- Keeps a pair of angular-contact bearings down in their housing at the top of a vertical ball screw.
- Datum: the screw's axis and the upper bearing's top face. The outer rings are 22 in diameter and stand 0.2 above the housing.
- The housing has four M3 threads at ±12, ±12, and is 58 wide.
- A locknut turns with the screw. It stands on the inner ring, 13 across flats and 9 high.
- A coupling, 25 in diameter, turns from 15 above the datum.
- When the slide presses on the work, the screw pushes up with as much as 335 N.
- Only the outer ring may be touched.
- Inside a closed hood; 300 a year.

Only the outer ring may be touched, and the locknut must turn freely. A bore of 18 does both: it leaves a land 2 wide on the 22 ring and clears the nut's corners, about 15 across, by 1.5 all round.

The rest is a square of 36 x 36 x 4 with corners of radius 4 and four 3.4 holes. It lies flat on the rings, which stand 0.2 proud, so the screws clamp the bearings and not the housing.

The upward 335 N bends the plate across its bore. Half the load on a lever of 5.6 is 938 N mm; over two strips of 9 x 4 that gives 20 MPa. The screws' preload bends it more: at 500 N each it gives 117 MPa, half of what S235 stands, so they are tightened lightly. With M3 cap heads on top the stack reaches 7, well under the coupling. It is laser-cut, drilled and zinc-plated.

The model, in build123d:

```python
"""Bearing retainer."""

from build123d import *

Z = Vector(0, 0, 1)
CUT = Mode.SUBTRACT


def pm(half, middle=0):
    return (middle - half, middle + half)


def grid(xs, ys, zs):
    """Every point with one of these x, y and z."""
    xs, ys, zs = (v if hasattr(v, "__iter__") else (v,) for v in (xs, ys, zs))
    return [Vector(x, y, z) for x in xs for y in ys for z in zs]


RETAINER_HOLES = pm(12)
RETAINER_T = 4


def aim(at, way, x=None):
    return Location(Plane(origin=at, x_dir=x, z_dir=way))


def block(xs, ys, zs, mode=Mode.ADD, r=0, about=Axis.Z):
    """A box between these limits; r rounds its edges along one axis."""
    (x0, x1), (y0, y1), (z0, z1) = sorted(xs), sorted(ys), sorted(zs)
    box = Solid.make_box(x1 - x0, y1 - y0, z1 - z0, Plane((x0, y0, z0)))
    add(box.fillet(r, box.edges().filter_by(about)) if r else box, mode=mode)


def boss(d, points, way, length, mode=Mode.ADD):
    with Locations(*[aim(p, way) for p in points]):
        Cylinder(d / 2, length, align=(Align.CENTER, Align.CENTER, Align.MIN), mode=mode)


def drill(d, points, way, depth):
    boss(d, points, way, depth, CUT)


with BuildPart() as plate:
    block(pm(18), pm(18), (0, RETAINER_T), r=4)
    drill(18, grid(0, 0, 0), Z, RETAINER_T)
    drill(3.4, grid(RETAINER_HOLES, RETAINER_HOLES, 0), Z, RETAINER_T)

result = plate.part
```
